- One of these stands at each end of a small robot car. It carries that axle's two gear motors and holds up the upper deck.
- Datum: underside of the lower deck, at the middle of this piece; x toward the car's nearer end, y across, z up. The ground is at z -52, and 25 mm above it must stay free.
- Lower deck: a plate 61.4 mm wide and 5 mm thick, lying from z 0 to 5 and ending at x 7.5. M3 bolts at (0, ±10.3).
- Motors: mounting faces at y ±36, bodies outward to y ±54.6 and up to z -0.8. M3 holes at x -17.3, z -3.25 and -20.75.
- Standoffs: M3 threaded, feet at (0, ±20.5, 29.5), screwed from below.
- Wheel load: up to 6.5 N upward at y ±94, with 2 N sideways at the ground.
- Indoors; storage up to 50 °C.
- 600 a year.

Each wheel pushes up 60.5 mm outside the middle of its motor wall, and sideways 48.8 mm below the upper motor screw: 6.5 × 60.5 + 2 × 48.8 = 491 N mm. The wall is 5 mm thick and 31 mm long. Through the upper screw hole its section modulus is 115 mm³, so the stress is 4.3 MPa.

PETG printed on the end face puts the layers along wall and legs, so this stress doesn't pull them apart.

- The piece is a closed frame round the deck: a 5 mm cross member below, ribbed legs leaning 36 degrees, and a 5 mm crossbar with its top at z 29.5. Two short posts rise beside the crossbar.
- Walls 62 mm apart leave the deck 0.3 mm a side.
- Holes of 7 mm in the cross member let a driver reach the standoff screws. The deck covers these screws once the piece has slid onto it, so the standoffs are fitted first.
- The wall's lower edge would leave 0.75 mm under the lower motor hole. A rounded ear makes it 1.7 mm and ends 27.9 mm above the ground.

The model, in CadQuery:

```python
"""Arch."""

from math import cos, radians, tan
import cadquery as cq

WHEEL_R = 40
WHEELBASE = 124
FRAME_L = 133
M3_CLEAR = 3.4
DECK_Z = 52
DECK_T = 5
DECK_BOLT_Y = 10.3
ARCH_W, ARCH_T = 15, 5
ARCH_X = (FRAME_L - ARCH_W) / 2
MOUNT_Y, MOUNT_L, MOUNT_H = 36, 31, 23.2
EAR_R = 3.4  # keeps a wall round the lower motor screw
FOOT_Y, LEG_LEAN, LEG_FILLET = 53, 36, 3
BAR_TOP, KNEE = 29.5, 28
POST_Y, POST_T, POST_TOP = 29.5, 3.6, 44.5
RIB_W, RIB_FOOT, RIB_H, RIB_NOSE = 6.4, 10.4, 2.4, 7
BAR_RIB_L, BAR_RIB_H = 33, 0.8
ACCESS_D = 7  # lets a driver reach the screw under each standoff
STANDOFF_Y = 20.5
BOLT_X = -20.3
BOLT_PITCH = 17.5


def leg_outline(rise):
    """One leg and its post; rise lifts both faces of the leg and the post's outer face into a rib."""
    lean, under = tan(radians(LEG_LEAN)), BAR_TOP - ARCH_T
    inner, spread = POST_Y - POST_T, rise / cos(radians(LEG_LEAN))
    knee = KNEE + rise * tan(radians(LEG_LEAN / 2))
    return [(inner + 1, POST_TOP), (POST_Y - 0.3, POST_TOP), (POST_Y + rise, POST_TOP - RIB_NOSE * (rise + 0.3) / (RIB_H + 0.3) - 0.01), (POST_Y + rise, knee),
            (POST_Y + spread + (KNEE - DECK_T) * lean, DECK_T), (inner - spread + (under - DECK_T) * lean, DECK_T),
            (inner - spread, under), (inner + 1, BAR_TOP)]


wall_in, inner, under = MOUNT_Y - ARCH_T, POST_Y - POST_T, BAR_TOP - ARCH_T
toe, heel = leg_outline(0)[4:6]
bolt_x, bolt_z = WHEELBASE / 2 + BOLT_X - ARCH_X, WHEEL_R - DECK_Z

frame = (
    cq.Workplane("YZ", origin=(-ARCH_W / 2, 0, 0))
    .polyline([(0, under), (inner, under), heel, (wall_in, DECK_T), (wall_in, 0), (0, 0), (0, -ARCH_T), (MOUNT_Y, -ARCH_T), (MOUNT_Y, 0),
               (FOOT_Y, 0), (FOOT_Y, DECK_T), toe, (POST_Y, KNEE), (POST_Y, POST_TOP), (inner, POST_TOP), (inner, BAR_TOP), (0, BAR_TOP)])
    .close()
    .extrude(ARCH_W)
    .edges(cq.selectors.NearestToPointSelector((0, *toe)))
    .fillet(LEG_FILLET)
    .edges(cq.selectors.NearestToPointSelector((0, *heel)))
    .fillet(LEG_FILLET / 2)
)

sections = [
    cq.Wire.makePolygon([cq.Vector(x, y, z) for y, z in leg_outline(rise)], close=True)
    for x, rise in ((-RIB_FOOT / 2, -0.2), (-RIB_W / 2, RIB_H), (RIB_W / 2, RIB_H), (RIB_FOOT / 2, -0.2))
]
rib = cq.Workplane(obj=cq.Solid.makeLoft(sections, True))

rib_heel = leg_outline(RIB_H)[5]
blend = (  # between the inner rib and the foot
    cq.Workplane("YZ", origin=(-RIB_W / 2, 0, 0))
    .polyline([(wall_in, 0), (heel[0], 0), heel, (inner, under), leg_outline(RIB_H)[6], rib_heel, (wall_in, DECK_T)])
    .close()
    .extrude(RIB_W)
    .edges(cq.selectors.NearestToPointSelector((0, *rib_heel)))
    .fillet(LEG_FILLET * 2 / 3)
)

mount = (  # foot over the gearbox, and the motor wall
    cq.Workplane("YZ", origin=(ARCH_W / 2, 0, 0))
    .polyline([(wall_in, -MOUNT_H), (MOUNT_Y, -MOUNT_H), (MOUNT_Y, 0), (FOOT_Y, 0), (FOOT_Y, DECK_T), (wall_in, DECK_T)])
    .close()
    .extrude(-MOUNT_L)
)
ear = (
    cq.Workplane("XZ", origin=(0, wall_in, 0))
    .moveTo(bolt_x, bolt_z - BOLT_PITCH / 2)
    .circle(EAR_R)
    .extrude(-ARCH_T)
)

motor_holes = (  # TT gear motor holes, 17.5 apart
    cq.Workplane("XZ")
    .pushPoints([(bolt_x, bolt_z - BOLT_PITCH / 2), (bolt_x, bolt_z + BOLT_PITCH / 2)])
    .circle(M3_CLEAR / 2)
    .extrude(-MOUNT_Y)
)

arch = frame.union(rib).union(blend).union(mount).union(ear).cut(motor_holes)
for y, z, radius in (
    (STANDOFF_Y, BAR_TOP, M3_CLEAR / 2),
    (DECK_BOLT_Y, 0, M3_CLEAR / 2),
    (STANDOFF_Y, 0, ACCESS_D / 2),
    (STANDOFF_Y, under, ACCESS_D / 2 - 0.3),
):
    arch = arch.cut(cq.Workplane("XY", origin=(0, y, z)).circle(radius).extrude(-ARCH_T))

bar_rib = (
    cq.Workplane("XY", origin=(0, 0, BAR_TOP))
    .rect(RIB_W + 2 * BAR_RIB_H, BAR_RIB_L)
    .extrude(BAR_RIB_H, taper=45)
)

result = arch.mirror("XZ", union=True).union(bar_rib)
```
